A battery pack must stay put inside a classroom robot that is stowed any way up. It measures 56 x 68 x 19 mm, weighs 150 g and is pushed in from below, through a notch 56.6 mm wide in the steel floor, until a hatch closes under it. Taking the floor's top under the pack's middle as datum, the pack's top is then 18 mm up and its front 34 mm ahead. M3 threads lie in the floor 34 mm to either side, and a circuit board hangs 30 mm up. What is wanted is the part that holds the pack from above and in front, with a soft pad 5 mm thick between them. 1,000 are needed each year.

The pack comes from below, so the part above it can stay screwed down for good and only has to give it something to press against. A hat section of 1 mm steel, 14 mm wide, bridges the notch on two feet with M3 holes. It is laser cut, folded and powder coated.

Its underside is 21.4 mm above the floor, 3.4 mm over the pack. The 5 mm pad is squeezed by about a third there, which takes up the pack's tolerance and stops it rattling. The top ends 22.4 mm up, well below the board. The legs stand 0.3 mm from the pack's sides and guide it in.

In front, a 20 mm wide tongue runs along the pack's top and hooks down 0.3 mm ahead of it. The hook overlaps the pack by 7.6 mm, so the pack can't slide forward under it.

The model, in OpenSCAD:

```openscad
// Battery strap. A hat section across the floor's notch: the battery is pressed up into its foam pad, behind the hook of its tongue.

$fn = 96;

SHEET = 1;  // the folded body
BEND_R = 1;  // inside radius of every bend
FOLD = BEND_R + SHEET;  // from a flange's outer face to the start of its bend
CLEAR_3 = 3.4;  // clearance hole of an M3 thread
PACK_W = 56;
PACK_L = 68;
PACK_H = 19;
STOP_W = 20;
STOP_H = 12;
PACK_PLAY = 0.3;
STOP_REACH = PACK_L / 2 + PACK_PLAY - BEND_R;  // from the battery's middle to the bends of its stops
BAY_W = PACK_W + 2 * PACK_PLAY;
RAIL_PITCH = 68;  // between the rows of screws on either side of it
STRAP_W = 14;
STRAP_FOOT = 4;
PAD_GAP = 3.4;
STRAP_H = PACK_H + PAD_GAP - SHEET;  // inside, above the floor

TAB_R = 1.5;  // corners of the stop's free end
SPARE = 10;  // how far the bending forms run past the sheet's ends
eps = 0.01;

// A form with its corners rounded for the sheet that is bent over it.
module form() {
    offset(r = -FOLD) offset(delta = FOLD)
        offset(r = BEND_R) offset(delta = -BEND_R)
            children();
}

// The section of a sheet wrapped around a form.
module wrap() {
    difference() {
        offset(delta = SHEET) form() children();
        form() children();
    }
}

module hat_section() {
    foot_end = RAIL_PITCH / 2 + STRAP_FOOT;
    intersection() {
        wrap() polygon([
            [-foot_end - SPARE, -SPARE],
            [foot_end + SPARE, -SPARE],
            [foot_end + SPARE, 0],
            [BAY_W / 2, 0],
            [BAY_W / 2, STRAP_H],
            [-BAY_W / 2, STRAP_H],
            [-BAY_W / 2, 0],
            [-foot_end - SPARE, 0]
        ]);
        translate([-foot_end, -SHEET])
            square([2 * foot_end, STRAP_H + 3 * SHEET]);
    }
}

// The tongue's outline from the front, with the rounded end of its stop.
module stop_outline() {
    low = STRAP_H + SHEET - STOP_H;
    hull() {
        for (x = [-1, 1])
            translate([x * (STOP_W / 2 - TAB_R), low + TAB_R])
                circle(TAB_R);
        translate([-STOP_W / 2, STRAP_H])
            square([STOP_W, 2 * SHEET]);
    }
}

// The tongue, with a short tab folded square from its end.
module tongue() {
    inside = STOP_REACH + BEND_R;  // to the inner face of the stop
    intersection() {
        rotate([90, 0, 90])
            linear_extrude(STOP_W + 2, center = true)
                wrap()
                    translate([-inside, -SPARE])
                        square([inside + SPARE, STRAP_H + SPARE]);
        rotate([90, 0, 0])
            linear_extrude(STOP_REACH + FOLD + 1)
                stop_outline();
    }
}

difference() {
    union() {
        rotate([90, 0, 0])
            linear_extrude(STRAP_W, center = true)
                hat_section();
        tongue();
    }
    for (x = [-1, 1])
        translate([x * RAIL_PITCH / 2, 0, -eps])
            cylinder(d = CLEAR_3, h = SHEET + 2 * eps);
}
```
